Design the front panel of a plug-in test module. Positions are from its centre-line and lower edge, in mm.

It covers a bay mouth 123 wide, from height 0.5 to 29.5, within 140 x 35. At x ±52.5, height 21, it holds two screw bushes with 6.45 shanks, whose rims are flared at 45° to 7.5 and end flush behind. Each pulls forward with 50 N. M2.5 screws at x ±22, height 23.5, hold the panel back.

A 13.5 x 15 port body passes at height 15.5 and locates the panel within 0.1. Round it sits a plastic collar, 28 wide, on four 2 mm pegs at ±10.6 and ±5.4 from the port's axis, melted flush behind with 3.8 heads. A cap's tether, 4 x 1, crosses the panel at x +14.9 and ends behind it in an upright T, 8.5 long. It must go in before the collar and stay in after. Yearly need: 1,500.

Bending sets the thickness. Each 50 N pull acts 30.5 mm outside its panel screw, so the moment is 1,525 Nmm. Across the port's opening only 15.8 mm of the 31 mm height is left. At 2 mm thick the stress there is 145 MPa, against 193 MPa yield for 5052-H32 aluminium; at 1.6 mm it would be 226 MPa.

The outline is 125 x 31 mm, which laps the mouth on every side. It is laser-cut, then drilled and countersunk from behind: 6.5 mm holes opened to 7.5 for the bushes' flares, and 2.1 mm holes opened to 3.8 for the melted pegs. Both end flush. Then it is painted.

The port's opening is 13.7 x 15.2 mm, so the T passes through it upright. A slot 4.4 mm high runs from the opening out to 16.2 mm from the centre. The strap slides along it, the T cannot follow through, and the collar then closes the way back.

CAD program (FreeCAD, mm):

```python
"""Front plate, lying on its back: y is the height above the lower edge, and z = 0 is the back."""

import FreeCAD as App
import Part
from FreeCAD import Vector

PLATE_W, PLATE_H, PLATE_T, PLATE_R = 125, 31, 2, 4
THUMB_X, THUMB_Z = 52.5, 21
PANEL_X, PANEL_Z = 22, 23.5
PORT_Z = PLATE_H / 2
CLEAR_M25 = 2.9
BUSH_HOLE = 6.5
FLARE = 0.5
PEG_X = 10.6
PEG_Y = 5.4
PEG_HOLE = 2.1
PEG_HEAD = 3.8
ROOT_SLOT = (16.2, 4.4)
BOSS_W = 13.5
BOSS_H = 15
BOSS_PLAY = 0.1
PEGS = [(x, y) for x in (-PEG_X, PEG_X) for y in (-PEG_Y, PEG_Y)]


def both(x, *rest):
    return [(-x, *rest), (x, *rest)]


def block(x, y, w, h, r=0):
    """A block as thick as the plate, centred on (x, y), its upright edges rounded to r."""
    box = Part.makeBox(w, h, PLATE_T, Vector(x - w / 2, y - h / 2, 0))
    if not r:
        return box
    upright = [e for e in box.Edges if abs(e.tangentAt(e.FirstParameter).z) > 0.9]
    return box.makeFillet(r, upright)


def drill(shape, points, diameter, head=0):
    """Drill through from z = 0, with a 90 degree countersink where a head is given."""
    for x, y in points:
        shape = shape.cut(Part.makeCylinder(diameter / 2, PLATE_T + 1, Vector(x, y, 0)))
        if head:
            shape = shape.cut(Part.makeCone(head / 2, 0, head / 2, Vector(x, y, 0)))
    return shape


plate = block(0, PLATE_H / 2, PLATE_W, PLATE_H, PLATE_R)

# the tether slides from the port's opening into its slot, and the shroud shuts it in
opening = block(0, PORT_Z, BOSS_W + 2 * BOSS_PLAY, BOSS_H + 2 * BOSS_PLAY)
root_slot = block(ROOT_SLOT[0] / 2, PORT_Z, *ROOT_SLOT, 0.3)

result = plate.cut(opening).cut(root_slot)

# the holes are drilled and countersunk from the underside
result = drill(result, both(PANEL_X, PANEL_Z), CLEAR_M25)
result = drill(result, both(THUMB_X, THUMB_Z), BUSH_HOLE, BUSH_HOLE + 2 * FLARE)
result = drill(result, [(x, PORT_Z + y) for x, y in PEGS], PEG_HOLE, PEG_HEAD)

Part.show(result)
```
